At the top of a robot's mast, a 0.52 kg depth camera must be held with a fixed heading, yet come off together with its holder by undoing one screw from below; one holder is needed a year. The mast's flat top is 96 mm wide, 44 deep and 5 thick, and bends down at its rear with an outside radius of 10 mm. Midway across it, 29 mm behind the front edge and 15 mm ahead of the bend, there is a 6.6 mm hole, the centre for all that follows, and a 4.2 mm hole 22 mm to each side. The camera's foot, 60 by 56 mm with 6 mm corners, should sit 20 mm above that face, with M3 threads 7.4 mm deep at 18 mm ahead of and behind the centre and a lead with an 8 mm strain relief leaving its rear 8 mm above its base; someone may knock the camera with 10 N, about 80 mm above the mast.

This is a block with a pocket and screw holes from several depths, wanted once, so I print it upright in PETG. Only the counterbores need supports.

It flares from 56 by 50 mm at the mast to 72 by 68 at the rim, which puts a wall round the foot. The pocket is 12 mm deep with 0.3 mm of play, and a 12 mm notch at the rear lets the lead out.

A central hole takes an M6 metal insert for the one screw. It is 8 mm wide, to suit the usual melt-in M6 insert; a 7 mm hole would be 1 mm too narrow. A screw alone would let the camera turn, so two 4 mm dowels go into blind holes at ±22 mm and locate in the mast. The base is 50 mm deep, but its last 10 mm hang over the mast's bend. So a rearward knock of 10 × 80 = 800 N mm tips the block about a line 15 mm behind the screw, and pulls on the screw with 800 / 15 = 53 N, which is little for an M6 insert.

The foot's own M3 screws enter from below in deep counterbores. These leave 5.6 mm under the foot, so a 12 mm screw gets 6.4 mm of thread. A shallow groove runs round the outside, and a side hole takes a 3 mm peg.

The model, in CadQuery:

```python
"""Camera cradle."""

import cadquery as cq

SLIP, GLUE = 0.3, 0.06  # play between printed pieces, and round a glued pin
CLEAR = 3.4
MAST_TOP = 578
FOOT = (60, 56)
FOOT_Z = 598
FOOT_SCREWS = ((0, 18), (0, -18))
PEG, PEG_AT = (3, 30), (-48, 24, 14)
CRADLE_BASE = (56, 50)
CRADLE_RIM = (72, 68)
CRADLE_TOP = 610
CRADLE_SEAM = (596.8, 0.8, 0.5)  # height, width and depth
CRADLE_PIN, CRADLE_PIN_X, CRADLE_PIN_OUT = (4, 14), 22, 4.5  # two dowels in the mast keep the camera's heading


def rounded(width, depth, radius):
    """A rectangle with rounded corners."""
    return cq.Sketch().rect(width, depth).vertices().fillet(radius)


def holes(spots, d, depth):
    """Upright holes from the cradle's underside."""
    return cq.Workplane("XY").pushPoints(spots).circle(d / 2).extrude(depth)


CRADLE_H = CRADLE_TOP - MAST_TOP
CRADLE_SEAT = FOOT_Z - 5.6

seam_z, seam_w, seam_depth = CRADLE_SEAM
waist = [low + (high - low) * (seam_z - MAST_TOP) / CRADLE_H - 2 * seam_depth for low, high in zip(CRADLE_BASE, CRADLE_RIM)]

seam_plane = cq.Workplane("XY", origin=(0, 0, seam_z - MAST_TOP))
seam = (
    seam_plane.rect(*CRADLE_RIM)
    .extrude(seam_w)
    .cut(cq.Workplane(seam_plane.plane).placeSketch(rounded(*waist, 3 - seam_depth)).extrude(seam_w))
)

peg_hole = cq.Workplane("YZ", origin=PEG_AT).circle((PEG[0] + GLUE) / 2).extrude(PEG[1])

# the foot's pocket
pocket = (
    cq.Workplane("XY", origin=(0, 0, FOOT_Z - MAST_TOP))
    .placeSketch(rounded(FOOT[0] + 2 * SLIP, FOOT[1] + 2 * SLIP, 6))
    .extrude(CRADLE_H)
)

notch_z = FOOT_Z - MAST_TOP + 2
notch = cq.Workplane("XY", origin=(0, FOOT[1] / 2, notch_z)).box(
    12, CRADLE_RIM[1] - FOOT[1] / 2, CRADLE_H - notch_z, centered=(True, False, False)
)

cradle = (
    cq.Workplane("XY")
    .placeSketch(
        rounded(*CRADLE_BASE, 3),
        rounded(*CRADLE_RIM, 3).moved(cq.Location(cq.Vector(0, 0, CRADLE_H))),
    )
    .loft()
    .cut(seam)
    .cut(holes([(CRADLE_PIN_X, 0), (-CRADLE_PIN_X, 0)], CRADLE_PIN[0] + GLUE, CRADLE_PIN[1] - CRADLE_PIN_OUT + SLIP))
    .cut(peg_hole)
    .cut(pocket)
    .cut(notch)
    .cut(holes([(0, 0)], 8, 10))  # for the M6 melt-in insert
    .cut(holes(FOOT_SCREWS, 6.6, CRADLE_SEAT - MAST_TOP))
    .cut(holes(FOOT_SCREWS, CLEAR, CRADLE_H))
)

result = cradle
```
